Pressing a pet ball's soft skin must work a switch deep inside, yet a 200 N bite at the same place must never reach that switch. Along the axis, measured from the ball's centre, the switch's 2.2 mm stem ends at 14.3 mm, makes after 0.4 mm and is solid after 0.9 mm; a 3.2 mm guide hole runs from 18.2 to 20.2 mm and ends in a stop face 3.8 to 8.3 mm across. Above that an 8.8 mm bore leads to a retaining lip of 7.2 mm bore with its underside at 21.9 mm, and the skin's inner face is a sphere of 24.05 mm radius; we need 200,000 a year.

The travel settles this piece. Its foot stands 0.15 mm above the stem, so the switch makes at 0.55 mm and would be solid at 1.05. A stop at 0.8 mm lies midway. Lip and stop face are 1.7 mm apart, which leaves a flange 0.9 mm thick.

The flange is 8.4 mm across. A bite lands it on about 42 mm² of stop face: 200 / 42 = 4.8 N/mm², easy for nylon. The same flange keeps the plunger captive under the lip.

A 7 mm head passes the lip and backs the skin with a domed face, 0.25 mm clear of it at rest, so the skin doesn't hold the switch down. The shank is 3 mm in its guide and tapers to 2.2 mm at the foot. It is injection moulded, and a flat on the flange's rim keeps the gate's scar off the bore.

CAD program (CadQuery, mm):

```python
"""Plunger."""

import math
import cadquery as cq

BALL_R = 26
SKIN = 1.5
LINER_R = BALL_R - SKIN
RIB_BLEND = 0.3
GATE_FLAT = 0.4
PAW_DEPTH = 0.45
CEILING = 15.9
POLE_SKIN_R = LINER_R - PAW_DEPTH  # there the skin is thickened inward, so that the sunk pad keeps the full wall
BOARD_Z = 11
BOARD_T = 0.8
BOARD_TOP = BOARD_Z + BOARD_T
SWITCH_H = 2.5
STEM_D = 2.2
SKIN_GAP, PLUNGER_PLAY = 0.25, 0.15
PLUNGER_D, HEAD_D, FLANGE_D, FLANGE_T, FLANGE_TOP = 3, 7, 8.4, 0.9, 21.9


def across(radius, z):
    """Radius of a sphere's section at height z (or its height at that radius)."""
    return math.sqrt(radius**2 - z**2)


# Its broad head backs the skin; its flange stops on the bush's lip one way and on the cover's boss the other
foot, crest, shank, head, under = BOARD_TOP + SWITCH_H + PLUNGER_PLAY, POLE_SKIN_R - SKIN_GAP, PLUNGER_D / 2, HEAD_D / 2, FLANGE_TOP - FLANGE_T
rim = (head - 0.02, across(crest, head - 0.02))
plunger = (
    cq.Workplane("XZ")
    .moveTo(0, foot)
    .lineTo(STEM_D / 2, foot)
    .lineTo(shank - 0.03, CEILING + 1)
    .lineTo(shank + 0.01, under)
    .lineTo(FLANGE_D / 2, under)
    .lineTo(FLANGE_D / 2 - 0.05, FLANGE_TOP)
    .lineTo(head + 0.01, FLANGE_TOP)
    .lineTo(*rim)
    .threePointArc((head / 2, across(crest, head / 2)), (0, crest))
    .close()
    .revolve(360, (0, 0), (0, 1))
)
plunger = plunger.edges("%CIRCLE").filter(lambda e: abs(e.radius() - rim[0]) < 0.01).fillet(0.5)
plunger = plunger.edges("%CIRCLE").filter(lambda e: abs(e.radius() - (shank + 0.01)) < 0.01).fillet(RIB_BLEND)
plunger = plunger.cut(  # flat for the gate
    cq.Workplane("XY")
    .box(2 * GATE_FLAT, FLANGE_D, 3 * FLANGE_T, centered=(False, True, True))
    .translate((FLANGE_D / 2 - GATE_FLAT, 0, under))
)

result = plunger
```
